Samples enter an analyser's furnace through this gas-tight, cooled chamber. Datum: tube axis under the loading opening's centre; x right, y back, z up, in mm.

- Quartz tubes, 21 outside (±1.5 %) and 18 inside, end at x -48 and +28. Each has a 21 x 2 O-ring and a retaining plate at x -54 or +36, with M3 screws at y/z -13/+13 and +13/-13.
- Open jaws, 16 (x) by 22 (y), lower a 45 x 12 x 8 boat to z -5, onto a quartz ladle that slides along the tubes.
- A 60 x 36 lid shuts at z +18 with 47 N on a 2.3 sponge cord, squeezed 30 %. Its 6 mm shaft lies at y +34, z +5, in links 60 apart.
- Needle port at x -42: M8 x 0.75 cap; 7 x 2 septum, floor 7.5 down.
- Below, z -20: 40 square cooler; M3 on 50 x 28.
- Rear, y +42: M5 gas ports at x ±12, z -5.
- M3 for probe (front, x +31, z -9) and lid switch (rear, y +20, x -43, z -4).
- Fuel vapour; 150 yearly.

Bores, seals, hinge and threads must all agree with one tube axis, so the chamber is milled from a single block. Stainless 304 resists fuel vapour; aluminium would pass the cold better, but I put resistance first.

An 18 mm bore joins the two tubes. Their sockets are 21.8 mm, because quartz may be 0.3 mm oversize, and the O-rings in 24.3 mm seats do the centring.

The 50 x 24 mm mouth leaves 2.5 mm at each end of the boat and about 1 mm beside the open jaws. Round it runs a groove 1.6 mm deep: (2.3 - 1.6) / 2.3 gives the 30 % squeeze.

The rear is stepped to 59.6 mm wide, so that the lid's links pass with 0.2 mm on each side. The hinge bore and both gas passages run through this step. The needle port narrows to 2 mm under the septum, which supports the rubber round the needle.

The part in FreeCAD (millimetres):

```python
"""Inlet block. The brief's datum lies at (448, 172, 142) here; the axes run the same way."""

import FreeCAD as App
import Part
from FreeCAD import Vector

SHEET = 1.5
FOOT_H = 15
FLOOR = FOOT_H + SHEET
TUBE_Y, TUBE_Z = 172, 142
INNER_D = 21
TUBE_WALL = 1.5
TUBE_PLAY, RING_SEAT, RING_DEEP = 0.8, 3.3, 2.6  # drawn quartz strays by 1.5 %: sockets are wide, and the O-rings centre the tubes
INNER_X = (110, 400)
BASE_T = 8
BASE_TOP = FLOOR + BASE_T
TOOL_X = 432
X_RANGE = (-29, 379)
OVERTRAVEL = 3
INLET_X, INLET_Y, INLET_Z = (394, 484), (TUBE_Y - 20, TUBE_Y + 20), (122, 160)
LOAD_X, PORT_X, MOUTH = 448, TOOL_X + X_RANGE[0] + OVERTRAVEL, (50, 24)
LID_L = 60
LID_AXIS = (206, 147)
LID_SHAFT = 6
LID_X = (LOAD_X - LID_L / 2, LOAD_X + LID_L / 2)
LID_SHAFT_X = (LID_X[0] - 12, 491)
PORT_D = 8
PORT_PITCH = 0.75
PORT_DEEP = 7.5
CAP_BORE = 2
GLAND_PLATE_T = 3
GLAND_PITCH = 26
GUIDE_TUBE_X = (476, 880)
INLET_PROBE = (479, INLET_Y[0], TUBE_Z - 9)
COOLER_T = 4
SINK_LIFT = 85
SINK_Z = (BASE_TOP + SINK_LIFT, INLET_Z[0] - COOLER_T)
GROOVE_DEEP = 1.6
PURGE_PORTS = [(x, LID_AXIS[0] + 8, TUBE_Z - 5) for x in (LOAD_X - 12, LOAD_X + 12)]
WAYS = {"+X": (1, 0, 0), "-X": (-1, 0, 0), "+Y": (0, 1, 0), "-Y": (0, -1, 0), "+Z": (0, 0, 1), "-Z": (0, 0, -1)}
PITCH = {2: 0.4, 2.5: 0.45, 3: 0.5, 4: 0.7, 5: 0.8, 8: 1.25}


class Screws:
    def __init__(self, kind, d, length, way, at):
        self.kind, self.d, self.length, self.way, self.at = kind, d, length, way, at


def grid(xs, ys, zs):
    """Every point with these coordinates; each is one value or several."""
    xs, ys, zs = [v if isinstance(v, (list, tuple)) else [v] for v in (xs, ys, zs)]
    return [(x, y, z) for x in xs for y in ys for z in zs]


def about(middle, pitch):
    return (middle - pitch / 2, middle + pitch / 2)


def inset(span, by):
    return (span[0] + by, span[1] - by)


COOLER_SCREWS = Screws("Cap", 3, 20, "-Z", grid(about(LOAD_X, 50), about(TUBE_Y, 28), SINK_Z[0]))  # up through the cooler's heat sink and a 4 mm spacer each; the last 7.5 enters the block
TUBE_GLAND_SCREWS, GUIDE_GLAND_SCREWS = [Screws(kind, 3, 8, way, [(x, TUBE_Y + k * GLAND_PITCH / 2, TUBE_Z - k * GLAND_PITCH / 2) for k in (-1, 1)])
                                         for kind, way, x in zip(("Cap", "Thumb"), ("-X", "+X"), inset(INLET_X, -GLAND_PLATE_T))]
LID_SENSOR_SCREW = Screws("Pan", 3, 8, "+Y", [(LID_SHAFT_X[0] - SHEET / 2, INLET_Y[1] + 2, LID_AXIS[1] - 9)])


def block(xs, ys, zs):
    return Part.makeBox(xs[1] - xs[0], ys[1] - ys[0], zs[1] - zs[0], Vector(xs[0], ys[0], zs[0]))


def rods(points, way, d, length):
    """Cylinders that start at the points and run that way."""
    return [Part.makeCylinder(d / 2, length, Vector(*p), Vector(*WAYS[way])) for p in points]


def rounded(size, radius, span):
    """A block over the tube's loading point, with rounded upright edges."""
    shape = block(about(LOAD_X, size[0]), about(TUBE_Y, size[1]), span)
    upright = [e for e in shape.Edges if e.BoundBox.ZLength > (span[1] - span[0]) / 2]
    return shape.makeFillet(radius, upright)


def opposite(way):
    return {"+": "-", "-": "+"}[way[0]] + way[1]


def tap_blind(*patterns):
    """Blind threads, with the core hole drilled deeper."""
    tools = []
    for s in patterns:
        tools += rods(s.at, opposite(s.way), s.d, s.length + 2 * PITCH[s.d])
        tools += rods(s.at, opposite(s.way), s.d - PITCH[s.d], s.length + 4 * PITCH[s.d])
    return tools


def ports(points, way, depth):
    """M5 gas ports, whose core hole runs on into the passage."""
    return rods(points, way, 5, 5.5) + rods(points, way, 4.2, depth)


def lid_groove():
    """For the sponge cord."""
    span = (top - GROOVE_DEEP, top)
    outer = rounded((MOUTH[0] + 8, MOUTH[1] + 8), 10, span)
    return outer.cut(rounded((MOUTH[0] + 2.8, MOUTH[1] + 2.8), 7.4, span))


(left, right), top = INLET_X, INLET_Z[1]
lug = inset(LID_X, 0.2)

inlet = block(INLET_X, INLET_Y, INLET_Z)
inlet = inlet.fuse(block(lug, (TUBE_Y, LID_AXIS[0] + 8), INLET_Z)).removeSplitter()
corners = [Vector(x, INLET_Y[1], sum(INLET_Z) / 2) for x in lug]
inlet = inlet.makeFillet(5.2, [e for e in inlet.Edges if any(e.CenterOfMass.distanceToPoint(c) < 0.01 for c in corners)])

cuts = []
for d, end in ((INNER_D + RING_SEAT, left + RING_DEEP), (INNER_D + TUBE_PLAY, INNER_X[1]), (INNER_D - 2 * TUBE_WALL, right)):
    cuts += rods([(left, TUBE_Y, TUBE_Z)], "+X", d, end - left)
for d, depth in ((INNER_D + TUBE_PLAY, right - GUIDE_TUBE_X[0]), (INNER_D + RING_SEAT, RING_DEEP)):
    cuts += rods([(right, TUBE_Y, TUBE_Z)], "-X", d, depth)
cuts.append(rounded(MOUTH, 6, (TUBE_Z - 5, top)))
cuts.append(lid_groove())
for d, depth in ((PORT_D, PORT_DEEP - 1.5), (PORT_D - PORT_PITCH, PORT_DEEP), (CAP_BORE, 12)):
    cuts += rods([(PORT_X, TUBE_Y, top)], "-Z", d, depth)
cuts += rods([(lug[0], *LID_AXIS)], "+X", LID_SHAFT, LID_L)
cuts += ports(PURGE_PORTS, "-Y", PURGE_PORTS[0][1] - TUBE_Y)
cuts += tap_blind(TUBE_GLAND_SCREWS, GUIDE_GLAND_SCREWS, COOLER_SCREWS, LID_SENSOR_SCREW, Screws("Stud", 3, 6, "-Y", [INLET_PROBE]))
for tool in cuts:
    inlet = inlet.cut(tool)

result = inlet.removeSplitter()
Part.show(result)
```
